Guard over the spinning blades of a robotic mower; it rises and falls with the blade motor.
- Datum: spindle axis and the blades' underside. Blades sweep 99.9 radius.
- Motor cup above: four bosses for 3.5 screws on a 49 circle, at 45° to the mower's length, faces at 24 up; a 28 mm collar passes down through the guard, with a small key at 45°, toward the left rear boss.
- A rubber bellows' lip is clamped on the guard's top, round 33 radius; the folds reach to 52.
- The chassis floor is 52 up at the middle height. The deck must stop against it after rising 21.
- A caster wheel sweeps a 60 radius about a point 166 in front of the spindle.
- Drive wheels stand 134 to either side.
- Grass must get in from the front. Stones and roots knock the rim and lift the deck.
- 20,000 a year.

A shallow injection-moulded bowl in PP-GF30, 2.5 mm thick, takes stone knocks and doesn't soak up water. Its wall reaches 109 mm radius and 4 mm below the blades, so at the sides and rear the rim meets a root before they do. Inside, about 6 mm stays free round the tips.

In front the wall is left out over about 95° at the plate and 115° at the rim, where the grass enters. The caster comes within 106 mm of the spindle, so a full round plate would leave it no room; the plate is cut flat at 102 and clears it by 4. That also covers the blades' tips by 2. A cut at 98 would clear the caster by 8, but it is 2 mm short of the blades' sweep, and the tips would run uncovered there.

Eight radial ribs stand 7 mm above the plate, outside the bellows. They stiffen it and land together on the chassis floor as the deck's upper stop. The bore is centred on the cup's collar, and a slot for the key lets the guard go on one way only, with its opening forward.

The model, in CadQuery:

```python
"""Blade guard."""

import math
import cadquery as cq


def tan(degrees):
    return math.tan(math.radians(degrees))


WALL_FILLET = 1.5
RIB_FILLET = 0.8
CLEAR = {2.9: 3.2, 3.5: 3.9, 4.2: 4.6, 3: 3.4, 4: 4.5}
CUT_Z, CUT_RANGE, DECK_FLOAT = 40, 20, 1  # cuts 20 to 60 high, drawn midway
FLOOR_Z = 92
SPINDLE_SEAL = (8, 22, 4)
GUARD_R, GUARD_T, GUARD_FRONT, GUARD_LOW = 109, 2.5, -102, -4  # the flat front lies between the blades' sweep, 99.9, and the caster's, 106
CUP_Z = 24
GUARD_PCD = 49
DOME_R = 53


def rib(a, b, root, tip, t=1.6):
    """A drafted rib from a to b along x, t thick at its tip."""
    grow = abs(tip - root) * tan(0.6)
    return (
        cq.Workplane("XY", origin=((a + b) / 2, 0, root))
        .rect(b - a + 2 * grow, t + 2 * grow)
        .workplane(offset=tip - root)
        .rect(b - a, t)
        .loft(ruled=True)
    )


COLLAR_R = SPINDLE_SEAL[1] / 2 + 3  # of the cup's collar, on which the guard is centred


def guard_mouth():
    """The guard's wall is open in front, where the grass comes in."""
    return (
        cq.Workplane("XZ", origin=(0, -45, 0))
        .polyline([(92, GUARD_LOW - 1), (78, CUP_Z - GUARD_T), (-78, CUP_Z - GUARD_T), (-92, GUARD_LOW - 1)])
        .close()
        .extrude(75)
    )


low, bore = CUP_Z - GUARD_T, COLLAR_R + 0.2

guard = (
    cq.Workplane("XZ")
    .polyline([
        (bore, low),
        (GUARD_R - 6.5, low),
        (GUARD_R - 3.5, low - 3),
        (GUARD_R - GUARD_T, GUARD_LOW),
        (GUARD_R, GUARD_LOW),
        (GUARD_R - 1, low - 2),
        (GUARD_R - 5.5, CUP_Z),
        (bore, CUP_Z),
    ])
    .close()
    .revolve(360, (0, 0, 0), (0, 1, 0))
)

# the inside corners between the plate and the wall
guard = (
    guard.edges("%CIRCLE")
    .filter(lambda e: any(abs(e.radius() - r) < 0.01 for r in (GUARD_R - 6.5, GUARD_R - 3.5)))
    .fillet(2 * WALL_FILLET)
)

notch = (
    cq.Workplane("XY", origin=(0, 0, low))
    .box(COLLAR_R + 2.9, 2.8, GUARD_T, centered=(False, True, False))
    .rotate((0, 0, 0), (0, 0, 1), 45)
)
front = cq.Workplane("XY", origin=(0, -120, 0)).box(160, GUARD_FRONT + 120, 30, centered=(True, False, False))
guard = guard.cut(notch).cut(guard_mouth()).cut(front)

stop = rib(DOME_R + 2, GUARD_R - 10, CUP_Z - 1, FLOOR_Z - CUT_Z - CUT_RANGE - DECK_FLOAT)  # the deck's upper stop
for k in range(8):
    guard = guard.union(stop.rotate((0, 0, 0), (0, 0, 1), 22.5 + 45 * k))

# the roots of the ribs
guard = (
    guard.edges()
    .filter(lambda e: abs(e.Center().z - CUP_Z) < 0.01 and DOME_R < math.hypot(e.Center().x, e.Center().y) < GUARD_R - 9)
    .fillet(RIB_FILLET)
)

screws = (
    cq.Workplane("XY", origin=(0, 0, low - 1))
    .polarArray(GUARD_PCD / 2, 45, 360, 4)
    .circle(CLEAR[3.5] / 2)
    .extrude(GUARD_T + 2)
)
guard = guard.cut(screws)

result = guard
```
